- One of two upright walls of a small tug's welded frame; 120 a year.
- Datum: floor under the drive axle, y rearward, z up. Inner faces are 280 mm apart.
- Axle housing: 60 mm spigot at (0, 75), four M8 screws on a 104 mm circle. The wheel puts 280 N, three times that in shocks, 60 mm outside the inner face.
- Cross members to locate and hold: a 10 mm plate at y 65 with 30 mm tabs at z 50 and 120; two 5 mm plates at y −347.5 and −252.5 with 16 mm tabs at z 113.
- The front foot stands on a nose bar, y −410 to −374, top at z 71. A top frame lies on the upper edge at z 309, y −340 to 44. Both are welded on.
- A rocking beam, 70 mm wide at y −300, pivots at z 84 on the tug's middle, its top 24 mm higher. Stop it at 3°.
- Castor wheels sweep y −365 to −235, up to z 75, and to z 83 when the beam rocks 3°.
- A motor driver screws on outside: four M4, 128 × 70 mm, about (−155, 180).
- A sensor panel screws on outside: two M5 at y −385, z 200 and 232.
- A battery slide lies inside, held by three M4 screws that pass through the plate at y −362, −255 and −72, z 157.
- On the right wall only, a battery socket screws on inside: two M3, 28 mm apart along y, about (−352, 226).
- Motor cables cross near (0, 260) and (−178, 100).
- Dry indoor use.

The plate has to place many things relative to one axle, so I cut outline, slots and windows in one laser pass from 5 mm S235, which also welds easily. Slots with 0.2 mm of play take the cross members' tabs and locate them for welding.

The axle housing drops into a 60.3 mm bore with four 9 mm holes round it, and the M8 screws clamp straight through the plate. The driver's four M4 threads get seven turns in 5 mm.

The lower edge steps up to z 95 over the castors. Above the rocking beam a 74 mm notch is its stop. Its top edge lies where the beam's upper face arrives at the plate's outer face at 3°: 84 + 145 × tan 3° + 24 / cos 3° = 115.6 mm. No separate stop is needed.

Two of the six windows pass the motor cables. All have 12 mm corners. The outline and windows are deburred on both faces, since hands and cables meet them.

The model, in build123d:

```python
"""Side plate. Drawn in the tug's (y, z). The notch over the rocker is its stop."""

import math
from build123d import *

FRAME_IN, FRAME_T, FRAME_LOW, FRAME_TOP = 140, 5, 20, 309
FRAME_OUT = FRAME_IN + FRAME_T
FRAME_FRONT, FRAME_REAR, TAB_PLAY = -410, 80, 0.2
SIDE_WINDOWS = ((-304, 205, 48, 130), (-160, 268, 170, 46), (-5, 250, 90, 70), (-15, 172, 90, 50), (-178, 100, 56, 36), (-102, 75, 60, 60))  # y, z, length, height
TOW_Y = 60
TOW_T = 10
TOW_TABS = (50, 120)
TOW_TAB = 30
CROSS_TOP = 126
CROSS_ARM_Z = 100
CROSS_TAB = 16
CROSS_TAB_Z = (CROSS_TOP + CROSS_ARM_Z) / 2
NOSE_BAR_W, NOSE_BAR_T, NOSE_BAR_Z = 36, 6, 65
TOP_FRONT = -340
TOP_REAR = 44
AXLE_Z = 75
HOUSING_SPIGOT_D = 60
GEARHEAD_PCD = 104
DRIVER_Y = -155
DRIVER_Z = 180
DRIVER_HOLES = (128, 70)
CASTER_Y = -300
CASTER_H = 100
CASTER_D = 75
ROCKER_W = 70
ROCKER_T = 8
ROCKER_Z = 84
ROCK = 3
PIN_SPAN = 100
SLIDE_Z = 157
SLIDE_SCREW_YS = (-362, -255, -72)
PLUG_AT, PLUG_HOLES = (-352, 226), 28  # the battery socket's (y, z) and hole distance; only the right wall uses them
PANEL_Z = 195
PANEL_H = 100
PANEL_SCREW_Y = -385
PANEL_SCREW_ZS = (200, 232)
CLEAR = {3: 3.4, 4: 4.5, 5: 5.5, 6: 6.6, 8: 9, 10: 11}


def tan(degrees):
    return math.tan(math.radians(degrees))


def grid(dx, dy, x=0, y=0):
    """The four corners of a hole pattern."""
    return [(x + i * dx / 2, y + j * dy / 2) for i in (-1, 1) for j in (-1, 1)]


def outline(points, radius=0):
    """A polygon, its corners rounded."""
    area = sum(a[0] * b[1] - a[1] * b[0] for a, b in zip(points, [*points[1:], points[0]]))
    with BuildSketch() as shape:
        Polygon(*(points if area > 0 else points[::-1]), align=None)
        if radius:
            fillet(shape.vertices(), radius)
    return shape.sketch


stop_z = ROCKER_Z + FRAME_OUT * tan(ROCK) + (CASTER_H + ROCKER_T - ROCKER_Z) / math.cos(math.radians(ROCK))
notch, leg, arch_z, foot_z = ROCKER_W / 2 + 2, FRAME_FRONT + NOSE_BAR_W, CASTER_H - 5, NOSE_BAR_Z + NOSE_BAR_T
with BuildPart() as plate:
    with BuildSketch():
        add(outline([(FRAME_REAR, FRAME_LOW), (FRAME_REAR, FRAME_TOP - 36), (TOP_REAR, FRAME_TOP), (TOP_FRONT, FRAME_TOP), (FRAME_FRONT, PANEL_Z + PANEL_H / 2),
                     (FRAME_FRONT, foot_z), (leg, foot_z), (leg, arch_z), (CASTER_Y - notch, arch_z), (CASTER_Y - notch, stop_z), (CASTER_Y + notch, stop_z),
                     (CASTER_Y + notch, arch_z), (CASTER_Y + CASTER_D, arch_z), (CASTER_Y + 2 * CASTER_D, FRAME_LOW)], 2.5))
        for y, z, length, height in SIDE_WINDOWS:
            with Locations((y, z)):
                RectangleRounded(length, height, 12, mode=Mode.SUBTRACT)
        with Locations(*[(TOW_Y + TOW_T / 2, z) for z in TOW_TABS]):
            Rectangle(TOW_T + TAB_PLAY, TOW_TAB + TAB_PLAY, mode=Mode.SUBTRACT)
        with Locations(*[(CASTER_Y + s * (PIN_SPAN - FRAME_T) / 2, CROSS_TAB_Z) for s in (-1, 1)]):
            Rectangle(FRAME_T + TAB_PLAY, CROSS_TAB + TAB_PLAY, mode=Mode.SUBTRACT)
    extrude(amount=FRAME_T)
    with Locations((0, AXLE_Z)):
        Hole((HOUSING_SPIGOT_D + 0.3) / 2)
        with PolarLocations(GEARHEAD_PCD / 2, 4, 45):
            Hole(CLEAR[8] / 2)
    with Locations(*grid(*DRIVER_HOLES, DRIVER_Y, DRIVER_Z)):
        Hole(4 / 2)
    with Locations(*[(PANEL_SCREW_Y, z) for z in PANEL_SCREW_ZS]):
        Hole(5 / 2)
    with Locations(*[(y, SLIDE_Z) for y in SLIDE_SCREW_YS]):
        Hole(CLEAR[4] / 2)
    with Locations(*[(PLUG_AT[0] + s * PLUG_HOLES / 2, PLUG_AT[1]) for s in (-1, 1)]):
        Hole(3 / 2)

result = plate.part
```
